A twist grip turns on a vertical handle tube, and a rheostat in the tube's top end senses the turn. This part holds the rheostat still on the tube's axis.

- Tube: 25 mm outside, 22 mm inside, cut square.
- Rheostat: body 16.5 mm across and 11 mm long below its mounting face; threaded bush 9.5 mm across and 9 mm long; panel nut 12.7 mm across flats and 2.4 mm high. Its contacts reach 5 mm below the body, and its cable goes down the tube.
- The grip's sleeve, bored 25.3 mm, turns around the tube's end; its closed end is 12 mm above the tube.
- Torque: only the rheostat's own friction. The tube takes the hand's side load.
- Two wanted.

All the surfaces are round and share one axis, so this is a turned cup in 6061.

A flange 2 mm thick sits on the tube's end and sets the height. It is 24.5 mm across, smaller than the tube, so the turning sleeve cannot rub on it. The cup below is 21.2 mm outside, 0.4 mm clear a side in the tube. That gap is for a soft bedding of silicone, which holds the small torque and lets the rheostat follow the sleeve if the two axes differ slightly.

Inside, the 18 mm bore clears the rheostat's body, and the cup's depth of 14 mm covers the body's full length and gives the bedding its area. The end wall is 2.5 mm thick with a 9.7 mm hole for the bush. That leaves 6.5 mm of bush above it for the 2.4 mm nut, and the bush still ends below the sleeve's closed end.

The model, in CadQuery:

```python
"""Rheostat mount."""

import cadquery as cq

TUBE_D = 25
POT_BUSH = 9.5
POT_FLANGE = 2
POT_WALL = 2.5
POT_CUP = (21.2, 18, 14)


def turned(profile, plane="XZ"):
    """Revolves (radius, height) corners about the plane's upright axis."""
    return cq.Workplane(plane).polyline(profile).close().revolve(360, (0, 0, 0), (0, 1, 0))


def mount_profile():
    """The flange's underside, at z = 0, sits on the tube's end."""
    (d, bore, deep), hole, r = POT_CUP, POT_BUSH / 2 + 0.1, TUBE_D / 2 - 0.25
    return [(bore / 2, -deep), (d / 2 - 0.5, -deep), (d / 2, 0.5 - deep), (d / 2, 0), (r, 0), (r, POT_FLANGE - 0.5), (r - 0.5, POT_FLANGE),
            (hole, POT_FLANGE), (hole, POT_FLANGE - POT_WALL), (bore / 2, POT_FLANGE - POT_WALL)]


result = turned(mount_profile())
```
